Where a thin fibre cord leaves its plug, a sideways pull would kink it. The boot has to spread that bend, in any direction.

Its front end, x 0, butts against the plug's body. Sizes in mm. From x 0 to 5.0 it must hold on a hard core 3.8 across, which has two waists, 3.3 across and 1.0 wide, starting at x 1.6 and x 3.2. The core then narrows, and from x 6.5 on there is only the covered cord, 2.45 across, which must slide freely inside. A marker ring on the cord starts at x 32.4. A second plug with its own boot lies 6.25 to the side.

The boot is threaded on the cord early and pushed home last, by hand, without glue. It is used indoors, up to 60 °C. Quantity: 800,000 a year.

Grip without glue calls for something that stretches, so the boot is moulded in TPE on a tapered core pin.

Its bore is 3.55 mm where the core is 3.8 mm, and two beads of 3.05 mm sit in the 3.3 mm waists. It is thus stretched by 0.25 mm and also hooked. The mouth opens to 3.8 mm so that it starts easily. Towards the tail the bore tapers to 2.5 mm, just clear of the cord.

The outside tapers from 5.4 to 3.9 mm over 22 mm, leaving 0.85 mm to the next boot. Eight pairs of 0.45 mm slots, 1.6 mm apart, lie at the sides and at top and bottom in turn, leaving webs 1.3 mm wide. Four pairs serve each direction. Each shuts after roughly 11 degrees, so the boot bends about 45 degrees before it stiffens. The arc is then tight, about 16 mm in radius. All slots run clear across, so a mould that opens sideways frees them.

CAD program (FreeCAD, mm):

```python
"""Boot. Its x starts at its front end.

The hard core that it grips is a grooved insert, with yarn, a crimped sleeve and a heat-shrink tube over it.
REAR_END, where the boot starts, INSERT_X and CRIMP_END are counted from the plug's nose.
"""

import FreeCAD as App
import Part
from FreeCAD import Vector

REAR_END = 20.4
INSERT_X = 16.4
INSERT_L = 9.0
INSERT_D = 2.8
GROOVE_D, GROOVE_W, KEY_GROOVES = 2.4, 1.0, (0.8, 2.4)
YARN_GROOVES = tuple(INSERT_L - GROOVE_W - x for x in reversed(KEY_GROOVES))
SLEEVE_WALL = 0.3
YARN = 0.05
CRIMP_END = INSERT_X + INSERT_L
SHRINK_GRIP_WALL = 0.15  # wall of the heat-shrink tube, thinned where the crimp holds it wide
BOOT_L, BOOT_D, BOOT_END_D = 22, 5.4, 3.9
BOOT_SLOTS, BOOT_SLOT_X, BOOT_SLOT_STEP, BOOT_SLOT_W, BOOT_WEB = 8, 8.8, 1.6, 0.45, 1.3
BOOT_SQUEEZE = 0.25  # its bore is stretched over the crimp, and a bead sits in each of the crimp's grooves


def revolved(*outline):
    """The solid of an outline of (x, diameter) turned about X."""
    points = [Vector(x, d / 2, 0) for x, d in outline]
    face = Part.Face(Part.makePolygon(points + points[:1]))
    return face.revolve(Vector(0, 0, 0), Vector(1, 0, 0), 360)


def crimped(start, over=0):
    """The sleeve's bore on the yarn, or a layer over it, from start to its end as (x, diameter): beads are pressed into the insert's grooves."""
    land, floor = INSERT_D + 2 * (YARN + over), GROOVE_D + 2 * over
    bead = [(0, land), (0.3, floor), (GROOVE_W - 0.3, floor), (GROOVE_W, land)]
    beads = [(INSERT_X - start + groove + x, d) for groove in YARN_GROOVES for x, d in bead]
    return [(0, land), *beads, (CRIMP_END - start, land)]


def boot_bore():
    mouth, *grip = crimped(REAR_END, SLEEVE_WALL + SHRINK_GRIP_WALL - BOOT_SQUEEZE / 2)
    return [(0, mouth[1] + BOOT_SQUEEZE), *grip, (7.4, 2.9), (BOOT_L, 2.5)]


boot = revolved(*boot_bore(), (BOOT_L, BOOT_END_D), (0, BOOT_D))
rim = [
    e
    for e in boot.Edges
    if isinstance(e.Curve, Part.Circle)
    and abs(e.Curve.Center.x - BOOT_L) < 1e-6
    and abs(e.Curve.Radius - BOOT_END_D / 2) < 1e-6
]
boot = boot.makeFillet(0.3, rim)
for k in range(BOOT_SLOTS):  # pairs of slots, at the sides and at top and bottom in turn
    corner = Vector(BOOT_SLOT_X + k * BOOT_SLOT_STEP - BOOT_SLOT_W / 2, BOOT_WEB / 2, -BOOT_D / 2)
    slot = Part.makeBox(BOOT_SLOT_W, BOOT_D / 2, BOOT_D, corner)
    for angle in (90 * k, 90 * k + 180):
        boot = boot.cut(slot.rotated(Vector(0, 0, 0), Vector(1, 0, 0), angle))

result = boot
Part.show(result)
```
